The hub sits behind a changeover switch's handle, guides the padlock slide and shows the position. Depths run forward from the switch's face; directions are at O.

- Shaft: 10 mm square.
- Index wheel behind, at 0.5 mm, with a dog 4 x 4 mm and 3 mm high, 5.5 to 9.5 mm right of the axis. The hub must fit one way only.
- Handle in front: it bears at 19.4 mm round the shaft, and its underside is at 31 mm.
- A fixed lock gate, 25.3 mm in radius and 10 mm high, stands on the face. Within 12 mm radius it is open.
- Slide: 30 mm wide, resting at 15 mm, moving up 15 mm. Its bolt, 12 x 2.6 mm, starts 6.5 mm above the axis and reaches back into the gate.
- Two return springs, 4.2 mm thick and 24 mm long at rest, 10.4 mm to each side, start from the slide's feet 13.5 mm below the axis.

Forced when locked, the handle puts 870 N sideways on the bolt. 10,000 a year.

The hub has to carry a 15 N m pull from the shaft to a thin bolt and hide the lock gate. Glass-filled polyamide gives the strength, and moulding forms the guides, slot and socket together.

A skirt of 28 mm radius with a 2 mm wall turns round the gate with 0.6 mm to spare. A small pointer stands on its rim. The square socket runs through a central boss, and a 4.4 mm notch takes the wheel's dog.

The bolt slot is 12.4 mm wide and long enough for 15 mm of travel. The floor is 2.5 mm thick, but a 2 mm pad thickens it beside the slot. The bolt then bears on 2.6 x 4.5 mm: 870 N makes 74 N/mm², where the floor alone would see 134. This is still to be tested.

In front, two abutments 10.5 mm above the axis take the springs. A round neck with a 30.4 mm opening at the top guides the slide's sides.

CAD program (OpenSCAD, mm):

```openscad
// Handle hub. z runs forward, with the switch's face at z = NOSE (131), not at 0; at O, y points up.

$fn = 192;
eps = 0.01;

DRAFT = 0.5;
WALL = 2.5;
PLAY = 0.2;
NOSE = 131;
DOG = [5.5, 9.5, -2, 2];
SHAFT = 10;
SOCKET = SHAFT + 0.15;
HUB_R = 28;
HUB_Z = NOSE + 0.5;
HUB_TOP = 146;
HUB_DRAFT = 1;
HUB_FILLET = 3;
NECK_R = 23.3;
BOSS = 16;
SLIDE_W = 30;
SLIDE_T = 4;
SLIDE_TRAVEL = 15;
SLIDE_FOOT = -13.5;
SLIDE_SPRING_X = 10.4;
ABUTMENT = 10.5;
BOLT_W = 12;
BOLT_T = 2.6;
BOLT_Y = 6.5;
GATE_TOP = HUB_TOP - 5;
BOLT_SLOT = [-BOLT_W / 2 - PLAY, BOLT_W / 2 + PLAY, BOLT_Y - PLAY, BOLT_Y + BOLT_T + SLIDE_TRAVEL + PLAY];
GRIP_Z = 162;
GUIDE_TOP = HUB_TOP + SLIDE_T + 0.4;

// A block by its sides [x0, x1, y0, y1], narrowing upwards by the draft; it has its given sizes at true_at.
module patch(sides, z0, z1, true_at, draft = DRAFT) {
    w = sides[1] - sides[0];
    d = sides[3] - sides[2];
    in0 = 2 * (z0 - true_at) * tan(draft);
    in1 = 2 * (z1 - true_at) * tan(draft);
    translate([(sides[0] + sides[1]) / 2, (sides[2] + sides[3]) / 2, z0])
        linear_extrude(height = z1 - z0, scale = [(w - in1) / (w - in0), (d - in1) / (d - in0)])
            square([w - in0, d - in0], center = true);
}

// A round block, drafted in the same way.
module disc(r, z0, z1, true_at, draft = DRAFT) {
    translate([0, 0, z0])
        cylinder(h = z1 - z0,
                 r1 = r - (z0 - true_at) * tan(draft),
                 r2 = r - (z1 - true_at) * tan(draft));
}

module body() {
    z = HUB_TOP - HUB_FILLET;
    x = HUB_R - (z - HUB_Z) * tan(HUB_DRAFT) - HUB_FILLET / cos(HUB_DRAFT);
    steps = 24;
    rotate_extrude()
        polygon(concat(
            [[0, HUB_Z], [HUB_R, HUB_Z]],
            [for (i = [0:steps])
                let (a = HUB_DRAFT + (90 - HUB_DRAFT) * i / steps)
                [x + HUB_FILLET * cos(a), z + HUB_FILLET * sin(a)]],
            [[0, HUB_TOP]]));
}

module neck() {
    difference() {
        disc(NECK_R, HUB_TOP - eps, GRIP_Z, HUB_TOP, HUB_DRAFT);
        disc(NECK_R - 2.2, HUB_TOP - 2 * eps, GRIP_Z + eps, HUB_TOP, -HUB_DRAFT);
        patch([-SLIDE_W / 2 - PLAY, SLIDE_W / 2 + PLAY, 0, HUB_R],
              HUB_TOP - 2 * eps, GRIP_Z + eps, HUB_TOP, -HUB_DRAFT);
    }
}

// hollow from the back, around the boss
module hollow() {
    difference() {
        disc(HUB_R - 2, HUB_Z - eps, HUB_TOP - WALL, HUB_Z, HUB_DRAFT);
        patch([0.1 - BOSS / 2, BOSS / 2 - 0.1, 0.1 - BOSS / 2, BOLT_Y - PLAY - 0.1],
              HUB_Z - 2 * eps, HUB_TOP - WALL + eps, HUB_Z, -HUB_DRAFT);
    }
}

// notch for the dog
module notch() {
    patch([0, BOSS, DOG[2] - PLAY, DOG[3] + PLAY], HUB_Z - eps, HUB_Z + 3.3, HUB_Z);
}

// guide, as long as the feet travel, and spring abutments
module guide() {
    difference() {
        union() {
            patch([-BOSS / 2, BOSS / 2, SLIDE_FOOT - 4, ABUTMENT + 2],
                  HUB_TOP - eps, GUIDE_TOP, HUB_TOP);
            patch([-SLIDE_SPRING_X - 2, SLIDE_SPRING_X + 2, ABUTMENT, ABUTMENT + 2],
                  HUB_TOP - eps, GUIDE_TOP, HUB_TOP);
        }
        patch(BOLT_SLOT, HUB_TOP - 2 * eps, GUIDE_TOP + eps, HUB_TOP, -DRAFT);
        patch([2 - BOSS / 2, BOSS / 2 - 2, -HUB_R, -BOSS / 2],
              HUB_TOP - 2 * eps, GUIDE_TOP + eps, HUB_TOP, -DRAFT);
    }
}

// pad that backs the bolt
module pad() {
    translate([0, 0, GATE_TOP + 0.5])
        linear_extrude(height = HUB_TOP - WALL - GATE_TOP - 0.5 + eps)
            intersection() {
                circle(HUB_R - 1);
                translate([-(BOLT_W + 8) / 2, BOLT_Y - 1])
                    square([BOLT_W + 8, HUB_R]);
            }
}

module pointer() {
    translate([0, HUB_R + 0.2, 0])
        disc(2, HUB_Z, HUB_TOP - 1.5, HUB_Z);
}

module hub() {
    difference() {
        union() {
            difference() {
                body();
                hollow();
                notch();
            }
            neck();
            guide();
            pad();
        }
        patch(BOLT_SLOT, GATE_TOP, HUB_TOP + eps, HUB_TOP);
        patch([-SOCKET / 2, SOCKET / 2, -SOCKET / 2, SOCKET / 2],
              HUB_Z - eps, GRIP_Z, HUB_TOP + SLIDE_T);
    }
    pointer();
}

hub();
```
